We need 5,000 covers a year to close the encoder room of a servo motor against dust and water jets. The cover lands on a flat housing face about 98 mm square with crowned sides and notched corners. The room opens in that face 85 mm across, squared off above and below, and four ribs in it carry a round seat 82 mm across and 6 mm deep. The face has M3 threads 8 mm deep at (±42.5, ±28.5) from the axis. A soft gasket, 1.5 mm thick when free, lies between and must end up 1.2 mm thick however hard the screws are tightened. The encoder, 36.5 mm across, ends 3.7 mm below the housing face, and its leads need some room above it.

If the screws pulled against the gasket alone, its squeeze would depend on the fitter. So the cover stands on four corner pads, 1.2 mm high, one under each screw. The screws clamp metal on metal, and the gasket's gap is fixed.

It is die-cast in A380; spigot and pads are turned and the gasket's seat is milled. The spigot is 81.94 mm across and 5.5 mm long. It only centres the cover, and stops 0.5 mm short of the seat's floor.

The rim is 2.8 mm thick, or 4 mm at the pads. The middle rises to 7.8 mm above the gasket with a 3 mm roof, which leaves nearly 10 mm behind the encoder. Its corners stay low for the screw heads.

The model, in CadQuery:

```python
"""Rear cover. z = 0 is its face on the gasket, 1.2 mm above the housing face; z points away from the motor."""

import math
import cadquery as cq

FLANGE, LENGTH = 100, 240.5
BODY, CROWN_R = 99.2, 200  # across the crowned sides
CHANNEL, CHANNEL_R, EDGE_R = 33, 7.5, 2  # corner channels clear the M8 mounting screws
REAR_AT = 190.5
GASKET_AT = 231.5
REAR_LENGTH = GASKET_AT - REAR_AT
STOCK = 0.5
CORE_DRAFT = 3
CAST_R = 1.5
SPIGOT, SPIGOT_PLAY, LEAD_IN = 5.5, 0.06, 0.5
CLEARANCE = {3: 3.4, 4: 4.5}
REAR_DRAFT = 0.75
COVER_RIM, COVER_ARM, COVER_DOME_D, COVER_INSET, COVER_DRAFT = 2.8, 43, 88, 1.1, 8
COVER_SCREW = (42.5, 28.5)
COVER_WALL = 3
COVER_SEAT_D = 82
COVER_BORE = 75
GASKET_GAP = 1.2
COVER_PAD_R = 2.5
COVER_FOOT_D = 82.4
COVER_AT = GASKET_AT + GASKET_GAP
COVER_HEIGHT, COVER_OUTSET = LENGTH - COVER_AT, -REAR_LENGTH * math.tan(math.radians(REAR_DRAFT))


def lean(height, angle):
    return height * math.tan(math.radians(angle))


def four(x, y):
    return [(x, y), (-x, y), (-x, -y), (x, -y)]


COVER_SCREWS = four(*COVER_SCREW)


def polar(centre, radius, angle):
    return (centre[0] + radius * math.cos(angle), centre[1] + radius * math.sin(angle))


def crowned(crown_r, half, edge_r, corner):
    """Four crowned sides, 2 * half wide with rounded ends. corner joins two sides: a line's end, then pairs of arc points."""
    centre = BODY / 2 - CROWN_R
    y = half - edge_r
    x = centre + math.sqrt((crown_r - edge_r) ** 2 - y**2)
    angle = math.atan2(y, x - centre)
    end = polar((centre, 0), crown_r, angle)
    middle = polar((x, y), edge_r, (angle + math.pi / 2) / 2)

    outline = cq.Workplane("XY").moveTo(end[0], -end[1])
    for c, s in [(1, 0), (0, 1), (-1, 0), (0, -1)]:

        def turn(p):
            return (c * p[0] - s * p[1], s * p[0] + c * p[1])

        outline = (
            outline.threePointArc(turn((centre + crown_r, 0)), turn(end))
            .threePointArc(turn(middle), turn((x, half)))
            .lineTo(*turn(corner[0]))
        )
        for through, to in zip(corner[1::2], corner[2::2]):
            outline = outline.threePointArc(turn(through), turn(to))
        outline = outline.lineTo(*turn((half, x))).threePointArc(turn(middle[::-1]), turn(end[::-1]))
    return outline.close().val()


def body_outline(outset=0):
    """The body's section: four crowned sides and four corner channels."""
    channel, radius = CHANNEL + outset, CHANNEL_R - outset
    far = channel + radius
    corner = [(far, channel), polar((far, far), radius, math.radians(225)), (channel, far)]
    return crowned(CROWN_R + outset, channel, EDGE_R + outset, corner)


def raised_outline(outset=0):
    """The raised middle's section: a dome with four arms that end in the crowned sides."""
    arm, dome, inner_r = COVER_ARM / 2 + outset, COVER_DOME_D / 2 + outset, 3 - outset
    y = arm + inner_r
    x = math.sqrt((dome + inner_r) ** 2 - y**2)
    angle = math.atan2(y, x)
    middle = polar((x, y), inner_r, math.radians(225) + angle / 2)
    foot = polar((0, 0), dome, angle)
    corner = [(x, arm), middle, foot, polar((0, 0), dome, math.pi / 4), foot[::-1], middle[::-1], (arm, x)]
    return crowned(CROWN_R + COVER_OUTSET - COVER_INSET + outset, arm, 3 + outset, corner)


def drafted(outline, outset, z, height, angle):
    """A prism that stands at z and narrows along its height by its draft."""
    foot = outline(outset).moved(cq.Location(cq.Vector(0, 0, z)))
    top = outline(outset - lean(abs(height), angle)).moved(cq.Location(cq.Vector(0, 0, z + height)))
    return cq.Workplane(obj=cq.Solid.makeLoft([foot, top], True))


def spigot_cut(seat_d, face):
    """What the lathe takes round a spigot that stands down from the face at z: its seat and lead-in."""
    r, far = (seat_d - SPIGOT_PLAY) / 2, FLANGE
    outline = [
        (far, 0),
        (r, 0),
        (r, SPIGOT - LEAD_IN),
        (r - LEAD_IN, SPIGOT),
        (seat_d / 2 - 6, SPIGOT),
        (seat_d / 2 - 6, SPIGOT + 1),
        (far, SPIGOT + 1),
    ]
    return cq.Workplane("XZ").polyline([(x, face - z) for x, z in outline]).close().revolve(360, (0, 0), (0, 1))


def cover_ears(height):
    """The corner round each of the cover's screws, where a pad takes the gasket's place."""
    size = FLANGE / 4
    return (
        cq.Workplane("XY")
        .pushPoints(four(*[v - COVER_PAD_R + size / 2 for v in COVER_SCREW]))
        .rect(size, size)
        .extrude(height)
        .edges("|Z")
        .fillet(COVER_PAD_R)
    )


def cover_casting():
    tip, ceiling = -GASKET_GAP - SPIGOT - STOCK, COVER_HEIGHT - COVER_WALL
    rim = drafted(body_outline, COVER_OUTSET, -STOCK, COVER_RIM + STOCK, 2).faces(">Z").edges().fillet(0.8)
    # The raised middle leaves the corners free for the screws
    raised = (
        drafted(raised_outline, 0, COVER_RIM, COVER_HEIGHT - COVER_RIM, COVER_DRAFT)
        .faces(">Z")
        .edges()
        .fillet(CAST_R)
    )
    # Pads, spigot and hollow
    pads = drafted(body_outline, COVER_OUTSET, -STOCK, -GASKET_GAP, CORE_DRAFT)
    spigot = (
        cq.Workplane(cq.Plane(origin=(0, 0, -STOCK), xDir=(1, 0, 0), normal=(0, 0, -1)))
        .circle(COVER_SEAT_D / 2 + STOCK + 0.2)
        .extrude(GASKET_GAP + SPIGOT, taper=CORE_DRAFT)
    )
    hollow = (
        cq.Workplane("XZ")
        .polyline(
            [
                (0, tip),
                (COVER_BORE / 2 + lean(ceiling - tip, CORE_DRAFT), tip),
                (COVER_BORE / 2, ceiling),
                (0, ceiling),
            ]
        )
        .close()
        .revolve(360, (0, 0), (0, 1))
        .faces(">Z")
        .edges()
        .fillet(CAST_R)
    )
    return rim.union(raised).union(pads).union(spigot).cut(hollow)


cover = cover_casting().cut(spigot_cut(COVER_SEAT_D, -GASKET_GAP))

# The gasket's seat is milled between the spigot's foot and the pads
gasket_seat = (
    cq.Workplane("XY")
    .circle(FLANGE)
    .circle(COVER_FOOT_D / 2)
    .extrude(-GASKET_GAP)
    .cut(cover_ears(-GASKET_GAP))
)
cover = cover.cut(gasket_seat)

screw_holes = (
    cq.Workplane("XY", origin=(0, 0, COVER_RIM))
    .pushPoints(COVER_SCREWS)
    .circle(CLEARANCE[3] / 2)
    .extrude(-(COVER_RIM + GASKET_GAP))
)
result = cover.cut(screw_holes)
```
